Staff fill a floor scrubber's clean-water tank from above, but the tank's inlet is in its front wall, low behind a cover. A pipe has to connect the two.

Measured from the inlet's centre on the tank's outer face:

- The inlet holds a rubber grommet for a 40 mm pipe, in an 8 mm wall. The pipe must pass right through it.
- The mouth is upright, 102 mm ahead and 201 mm up. A funnel's stem, just under 36 mm across, is bedded into it.
- A 16 mm wide clip for 40 mm pipe grips it 175 mm up.
- The cover's inside is 135 mm ahead.

It carries tap water and detergent at no pressure, and must stand a knock from a can. Make 300 a year.

Grommet, clip and funnel all want a round pipe of 40 mm outside and 36 mm inside. Stainless 304 tube, 40 × 2 mm, gives both, stands detergent and does not crack when a can hits it.

Inlet and mouth lie in one plane at right angles, so a single 90° bend joins them without a weld. Its centreline radius is 80 mm, twice the diameter. That leaves straight pipe where it is needed: 36 mm at the inlet and 121 mm below the mouth, where the clip sits.

The inlet end reaches 14 mm past the tank's outer face, so it stands 6 mm beyond the wall inside. The front of the pipe is 122 mm ahead of the tank, 13 mm short of the cover.

The model, in CadQuery:

```python
"""Filler pipe. The origin is where the centrelines of its two legs would cross, 102 mm ahead of the inlet's centre on the tank's outer face; +y points to the tank and +z up."""

import cadquery as cq

SOLUTION_FRONT = -110
PIPE_D = 40
PIPE_WALL = 2
FILLER = (150, -212)
FILLER_Z = (615, 816)
FILLER_R = 80
FILLER_IN = 14  # how far it reaches into the tank
FILLER_RUN = (SOLUTION_FRONT + FILLER_IN - FILLER[1], FILLER_Z[1] - FILLER_Z[0])

path = (
    cq.Workplane("YZ")
    .moveTo(FILLER_RUN[0], 0)
    .lineTo(FILLER_R, 0)
    .tangentArcPoint((0, FILLER_R), relative=False)
    .lineTo(0, FILLER_RUN[1])
)

pipe = (
    cq.Workplane("XZ", origin=(0, FILLER_RUN[0], 0))
    .circle(PIPE_D / 2)
    .circle(PIPE_D / 2 - PIPE_WALL)
    .sweep(path)
)

result = pipe
```
